The right leaf of a wooden door stands on this part, which turns in a greased iron cup in the sill. The cup has a 118° cone for a floor and a 14 mm bore, and its rim is 8 mm above the bearing point. Take that point as the datum, with x toward the middle of the doorway and y up.

The plank is 32 thick, centred over the datum. Its foot is at y 15 and its outer edge at x −5. A slot 30.6 wide is cut right through the foot to clear this part; it slants 32° toward the middle as it rises, and ends at x 21, y 58. The part must lie flush in the plank's front face, because a flat strap 34 wide crosses it at y 105. Two 5 mm nails pass through the strap, this part and the plank, at x 50 and x 132.

It carries 172 N down. When the locked door is shoved, the cup also pushes it 550 N toward the jamb. It stands in rain and splashes. 120 a year.

The tang lies in the front face but the bearing point is under the middle of the plank, so the tip has to lie 16 mm behind that face. I cut it from 6 mm mild steel plate, 30 wide, and crank it 15° on a brake. At 120 a year that needs no forging dies.

The tang slants 32° inward from the tip, so it reaches solid wood away from the plank's edge. It then turns level and runs 82 mm under the strap as a heel. With one more nail below the strap, three nails in a triangle resist the sideways push. That push makes 550 N × 73 mm = 40 N m at the lowest nail, which the plate takes on edge, across its 30 mm width.

The tip is milled to a ball of 2.5 mm radius, which the cone centres. The flanks above it are steep, so they meet the cup's wall and do not ride up it. Nail holes are 5.5 and clear of the bend. The part is painted.

The part in CadQuery (millimetres):

```python
"""Right spike.

The origin is not the bearing point: it lies in the tang's back face, at the upper end of the crank.
x runs across the tang toward the jamb, y up the slanting tang, and z out of the plank's front face.
AXIS and HALF_WIDTH are measured from the middle of the doorway.
"""

from math import cos, radians, sin, tan
import cadquery as cq

THICK = 32
FACE = THICK / 2
HALF_WIDTH = 410
CORNER_R = 7  # rounds the inside corner between tang and heel
AXIS = 405
SPIKE_W, SPIKE_T, SPIKE_SLANT = 30, 6, 32
TANG_NAILS = (29, 63)  # from the crank; the upper nail also goes through the strap
HEEL_NAIL = 137  # from the edge; the tang's heel runs under the strap to this nail
TIP_R, TIP_TAPER = 3, 10  # the flanks are too steep to climb out of the cup
BALL_R, NOSE_ANGLE, NOSE_L = 2.5, 35, 7  # a ball on a short cone
CRANK, CRANK_R = 15, 8
POINT_L = (FACE - SPIKE_T - CRANK_R + (CRANK_R + SPIKE_T / 2) * cos(radians(CRANK))) / sin(radians(CRANK))
IRON_HOLE = 5.5


def spike_place():
    """Where the crank lies when the ball stands on the pivot axis."""
    reach = (CRANK_R + SPIKE_T / 2) * sin(radians(CRANK)) + POINT_L * cos(radians(CRANK))
    return (
        cq.Location((AXIS, BALL_R, FACE - SPIKE_T))
        * cq.Location((0, 0, 0), (0, 0, 1), SPIKE_SLANT)
        * cq.Location((SPIKE_W / 2 - TIP_R, reach, 0))
    )


TANG_NAIL = HALF_WIDTH - (spike_place() * cq.Location((0, TANG_NAILS[1], 0))).toTuple()[0][0]


def tang_holes():
    """In the spike's own plane."""
    heel = TANG_NAIL - HEEL_NAIL
    slant = radians(SPIKE_SLANT)
    return [(0, TANG_NAILS[0]), (0, TANG_NAILS[1]), (heel * cos(slant), TANG_NAILS[1] - heel * sin(slant))]


def spike_tang():
    """The tang, lying flat behind the crank."""
    half = SPIKE_W / 2
    _, knee, heel = tang_holes()
    dx, dy = half * sin(radians(SPIKE_SLANT)), half * cos(radians(SPIKE_SLANT))
    corner = (-half, knee[1] - half * tan(radians(90 - SPIKE_SLANT) / 2))
    return (
        cq.Workplane("XY")
        .moveTo(-half, 0)
        .lineTo(half, 0)
        .lineTo(half, knee[1])
        .tangentArcPoint((knee[0] + dx, knee[1] + dy), relative=False)
        .lineTo(heel[0] + dx, heel[1] + dy)
        .tangentArcPoint((heel[0] - dx, heel[1] - dy), relative=False)
        .lineTo(*corner)
        .close()
        .extrude(SPIKE_T)
        .edges("|Z")
        .edges(cq.selectors.NearestToPointSelector((*corner, SPIKE_T / 2)))
        .fillet(CORNER_R)
        .cut(cq.Workplane("XY").pushPoints(tang_holes()).circle(IRON_HOLE / 2).extrude(SPIKE_T))
    )


def spike_point():
    """The point, lying flat before the crank."""
    half, tip = SPIKE_W / 2, -(SPIKE_W / 2 - TIP_R)
    start = 180 - SPIKE_SLANT + TIP_TAPER
    sweep = 180 - 2 * TIP_TAPER

    def on_tip(angle):
        return cq.Vector(tip + TIP_R * cos(radians(angle)), -POINT_L + TIP_R * sin(radians(angle)), 0)

    def along_tip(angle):
        return cq.Vector(-sin(radians(angle)), cos(radians(angle)), 0)

    left, right = cq.Vector(-half, 0, 0), cq.Vector(half, 0, 0)
    outline = cq.Wire.assembleEdges(
        [
            cq.Edge.makeThreePointArc(on_tip(start), on_tip(start + sweep / 2), on_tip(start + sweep)),
            cq.Edge.makeTangentArc(on_tip(start + sweep), along_tip(start + sweep), right),
            cq.Edge.makeLine(right, left),
            cq.Edge.makeTangentArc(on_tip(start), along_tip(start) * -1, left),
        ]
    )
    return cq.Workplane("XY").newObject([outline]).toPending().extrude(SPIKE_T)


def ball_plane():
    """At the middle of the spike's ball, with y up the pivot axis."""
    return cq.Plane(spike_place().inverse * cq.Location((AXIS, BALL_R, 0)))


crank = (
    cq.Workplane("XZ")
    .center(0, SPIKE_T / 2)
    .rect(SPIKE_W, SPIKE_T)
    .revolve(CRANK, (0, -CRANK_R - SPIKE_T / 2), (1, -CRANK_R - SPIKE_T / 2))
)
point = spike_point().rotate((0, 0, -CRANK_R), (1, 0, -CRANK_R), CRANK)

nose = radians(NOSE_ANGLE)
nose_mid = radians(-(90 + NOSE_ANGLE) / 2)
nose_end = (BALL_R * cos(nose), -BALL_R * sin(nose))
ball_cutter = (
    cq.Workplane(ball_plane())
    .moveTo(0, -BALL_R)
    .threePointArc((BALL_R * cos(nose_mid), BALL_R * sin(nose_mid)), nose_end)
    .lineTo(nose_end[0] + NOSE_L * sin(nose), nose_end[1] + NOSE_L * cos(nose))
    .lineTo(SPIKE_W / 2, -SPIKE_T)
    .lineTo(0, -SPIKE_T)
    .close()
    .revolve(360, (0, 0), (0, 1))
)

result = spike_tang().union(crank).union(point).cut(ball_cutter)
```
